At its tail an AGV touches a charging dock with two live plates, 48 V and 20 A. This part carries and insulates them. Heights are from the floor.

- Plates: copper, 40 × 48 × 5 mm with 5 mm corners, centred 30 mm either side of the middle at 94 mm. Each has two M5 countersunk screws, 30 mm long and 26 mm apart, one above the other. Cables bolt to their rear ends, between two nuts each.
- Base plate: top at 30 mm, with holes for two M6 screws from below, 90 mm apart.
- Battery: 13.5 kg in a steel case, standing ahead of the part and leaning on it when the vehicle pulls away. An insulating cover goes between them, on M3 screws.
- Room: 40 mm lengthwise, between the battery and the rear panel.

The dock may push with 100 N. 300 a year.

The block must insulate, stay stiff near warm terminals and hold threads. Phenolic laminate does all three and needs no mould, so I mill it from the solid: 130 mm wide, 98 high and 34 deep. That leaves room for the cover.

Each plate sits in a pocket 3 mm deep with 0.3 mm of play all round. It cannot turn, and it stands 2 mm proud for the dock.

A channel 44 mm high and 19 deep crosses the back. The screws, their nuts and the cable lugs lie inside it, with the screw ends 6 mm below the surface. The channel is open at both sides for cables. Between channel and pockets 12 mm of laminate remains, through which the plates are clamped.

Four M3 threads around the channel take the cover. Two M6 threads, 18 mm deep, hold the feet. The dock's push tips the block with 100 × 0.064 = 6.4 N m, roughly 190 N on each screw.

CAD program (CadQuery, mm):

```python
"""Contact block. The charging contacts' insulator, with their studs sunk in a channel; it is the battery's rear stop too. z is outward, y is up from the floor, x is to the vehicle's right."""

import cadquery as cq

SIDES = (1, -1)  # right, left
CLEARANCE = {3: 3.4, 4: 4.5, 5: 5.5, 6: 6.6, 8: 9}  # ISO 273 holes
END_THREAD = (18, 22)
SMALL_THREAD = (8, 11)
BASE_Z = 25
BASE_T = 5
FLOOR_Z = BASE_Z + BASE_T
CONTACT_BLOCK = (34, 130, 98)
CONTACT_Y = 30
CONTACT_Z = 94
STUD_CHANNEL = (44, 19)
STUD_COVER_SCREWS = (112, 56)
CONTACT_PLATE, CONTACT_SUNK, CONTACT_SCREWS, CONTACT_FEET = (40, 48, 5), 3, 26, 90
CONTACT_POCKET = (CONTACT_PLATE[0] + 0.6, CONTACT_PLATE[1] + 0.6, 5.3)


def corners(dx, dy, x=0, y=0):
    return [(x + a * dx / 2, y + b * dy / 2) for a in (1, -1) for b in (1, -1)]


CONTACT_STUDS = corners(2 * CONTACT_Y, CONTACT_SCREWS, 0, CONTACT_Z)
COVER_BOLTS = corners(*STUD_COVER_SCREWS, 0, CONTACT_Z)

depth, width, height = CONTACT_BLOCK
block = cq.Workplane("XY", origin=(0, FLOOR_Z, 0)).box(width, height, depth, centered=(True, False, False))

pockets = (
    cq.Workplane("XY", origin=(0, 0, depth))
    .pushPoints([(CONTACT_Y, CONTACT_Z), (-CONTACT_Y, CONTACT_Z)])
    .rect(*CONTACT_POCKET[:2])
    .extrude(-CONTACT_SUNK)
    .edges("|Z")
    .fillet(CONTACT_POCKET[2])
)
channel = cq.Workplane("XY", origin=(0, CONTACT_Z, 0)).box(width, *STUD_CHANNEL, centered=(True, True, False))
studs = cq.Workplane("XY").pushPoints(CONTACT_STUDS).circle(CLEARANCE[5] / 2).extrude(depth)
block = block.cut(pockets).cut(channel).cut(studs)

for radius, hole_depth in zip((1.5, 1.25), SMALL_THREAD):
    block = block.cut(cq.Workplane("XY").pushPoints(COVER_BOLTS).circle(radius).extrude(hole_depth))

for radius, hole_depth in zip((3, 2.5), END_THREAD):
    block = block.cut(
        cq.Workplane("XZ", origin=(0, FLOOR_Z, depth / 2))
        .pushPoints([(side * CONTACT_FEET / 2, 0) for side in SIDES])
        .circle(radius)
        .extrude(-hole_depth)
    )

result = block
```
